Please design the seal between an injection pump's aluminium housing and its flat 2 mm steel bottom cover. It keeps engine oil, up to 90 °C, in the cam chamber, where it stands about 30 mm deep; there is no other pressure behind it.

Measure from the middle of the housing's bottom face. The chamber opening reaches 127 mm each way lengthwise and 28 mm each way across. The face around it is flat to 139 mm lengthwise and 39 mm across. Twelve M6 screws clamp the joint: eight at 36.5 and 97.5 mm lengthwise, 37 mm across, each on a round pad of 14 mm diameter, and four at 132.5 mm lengthwise, 24 mm across. The clamped joint should be about 0.4 mm thick. We need 1,500 a year.

The joint only has to hold a shallow bath of oil, so a flat gasket is enough. I use 0.5 mm fibre sheet bonded with NBR, which the screws squeeze to 0.4 mm, and cut it on a steel-rule die.

The outline is 277 x 78 mm with 9 mm corners, just inside the faced area. At the eight side screws it swells into 14 mm round tabs that follow the housing's pads, so there is sealing material outside those holes too. The window matches the 254 x 56 mm opening, with 4 mm corners. That leaves a band 11 mm wide along the sides.

Screw holes are 6.6 mm, so the sheet drops over M6 screws without bunching. The tightest place is beside the four end screws, where only 2.2 mm remains between hole and window. The screw positions dictate that, and these corners should be watched for weeping.

The model, in FreeCAD:

```python
"""Bottom gasket."""

import FreeCAD as App
import Part
from FreeCAD import Vector

GASKET_SHEET = 0.5


def pairs(spots):
    return [(side * u, *rest) for u, *rest in spots for side in (-1, 1)]


COVER_X = 138.5
COVER_Y = 39
OPENING_Y = 28
CHAMBER_X = 127
COVER_SCREWS = [(x, y) for x, in pairs([(36.5,), (97.5,)]) for y in (-37, 37)]
BOTTOM_SCREWS = COVER_SCREWS + pairs([(132.5, -24), (132.5, 24)])


def oblong(width, height, r, thickness):
    box = Part.makeBox(width, height, thickness, Vector(-width / 2, -height / 2, 0))
    upright = [e for e in box.Edges if abs(e.Vertexes[0].Z - e.Vertexes[1].Z) > thickness / 2]
    return box.makeFillet(r, upright)


thickness = GASKET_SHEET

ears = [Part.makeCylinder(7, thickness, Vector(x, y, 0)) for x, y in COVER_SCREWS]
holes = [Part.makeCylinder(3.3, thickness, Vector(x, y, 0)) for x, y in BOTTOM_SCREWS]
opening = oblong(2 * CHAMBER_X, 2 * OPENING_Y, 4, thickness)

result = (
    oblong(2 * COVER_X, 2 * COVER_Y, 9, thickness)
    .multiFuse(ears)
    .cut(holes)
    .cut(opening)
    .removeSplitter()
)
Part.show(result)
```
